- Four of these hold a bicycle by saddle and handlebar under a hoist; 240,000 a year.
- Datum: rivet centre, on the hook's back face.
- The hook hangs against a yoke leg 13 mm wide and 3 mm thick, and swings sideways on a 4 mm rivet. The rivet grips 6.4 mm, including 0.4 mm of play.
- It cradles bars of 22 to 32 mm, which lie across it, and lets them in from above the tip.
- A soft sleeve, 1 mm thick, is moulded over it from 37 mm below the datum to the tip. Bars must still fit inside the sleeve.
- Rated load 49 N; it must not bend at one and a half times that.
- Garage air, damp and unheated.

A strip of S235, 13 x 3 mm, matches the yoke's leg and fills the rivet's grip.

The cradle is bent to an inside radius of 20.5 mm. With the sleeve, 19.5 mm remains, so a 32 mm bar (radius 16) lies at the bottom and does not wedge. After a 4 mm flat the strip rises at 28 degrees, about 6 mm in all, to keep the bar in, and then levels out into a lip.

The load acts up to 26 mm from the middle of the shank. At the rivet hole 8.7 mm of width is left: 49 x 26 / 13 = 98 MPa, or 147 MPa at one and a half times, against a yield of 235.

The top is rounded to 6 mm and the tip's corners to 4 mm. The large radii suit forming in a progressive die, from the tip inward, with allowance for springback. The hook is powder coated before the sleeve goes on.

The model, in CadQuery:

```python
"""Hook."""

from math import cos, radians, sin
import cadquery as cq

PLAY = 0.3  # of a rivet in its hole
STRIP_W, STRIP_T, END_R, TIP_R = 13, 3, 6, 4
HOOK_RIVET_D = 4
HOOK_DROP, HOOK_R, SEAT = 63, 22, 4  # cradles handlebars of 22 to 32
RISE_ANGLE, RISE, LIP_R, LIP = 28, 5, 10, 5


def step(point, length, angle):
    """The point that lies length further on, at angle degrees."""
    return point[0] + length * cos(radians(angle)), point[1] + length * sin(radians(angle))


# centres of the three bends, from the side
heel = (STRIP_T / 2 + HOOK_R, HOOK_R - HOOK_DROP)
toe = step(heel, SEAT, 0)
crest = step(step(toe, HOOK_R + LIP_R, RISE_ANGLE - 90), RISE, RISE_ANGLE)

inside, outside = HOOK_R - STRIP_T / 2, HOOK_R + STRIP_T / 2
lip_inside, lip_outside = LIP_R - STRIP_T / 2, LIP_R + STRIP_T / 2

hook = (
    cq.Workplane("XZ")
    .moveTo(0, STRIP_W / 2)
    # down the back and along the underside to the tip
    .lineTo(*step(heel, outside, 180))
    .threePointArc(step(heel, outside, 225), step(heel, outside, 270))
    .lineTo(*step(toe, outside, 270))
    .threePointArc(step(toe, outside, 270 + RISE_ANGLE / 2), step(toe, outside, 270 + RISE_ANGLE))
    .lineTo(*step(crest, lip_inside, 90 + RISE_ANGLE))
    .threePointArc(step(crest, lip_inside, 90 + RISE_ANGLE / 2), step(crest, lip_inside, 90))
    .hLine(LIP)
    .vLine(STRIP_T)
    # back over the seat and up the front
    .hLine(-LIP)
    .threePointArc(step(crest, lip_outside, 90 + RISE_ANGLE / 2), step(crest, lip_outside, 90 + RISE_ANGLE))
    .lineTo(*step(toe, inside, 270 + RISE_ANGLE))
    .threePointArc(step(toe, inside, 270 + RISE_ANGLE / 2), step(toe, inside, 270))
    .lineTo(*step(heel, inside, 270))
    .threePointArc(step(heel, inside, 225), step(heel, inside, 180))
    .lineTo(STRIP_T, STRIP_W / 2)
    .close()
    .extrude(STRIP_W / 2, both=True)
)
hook = hook.edges("|X and >Z").fillet(END_R)
hook = hook.edges("|Z and >X").fillet(TIP_R)
hook = hook.faces("<X").workplane(origin=(0, 0, 0)).hole(HOOK_RIVET_D + PLAY, STRIP_T)

result = hook
```
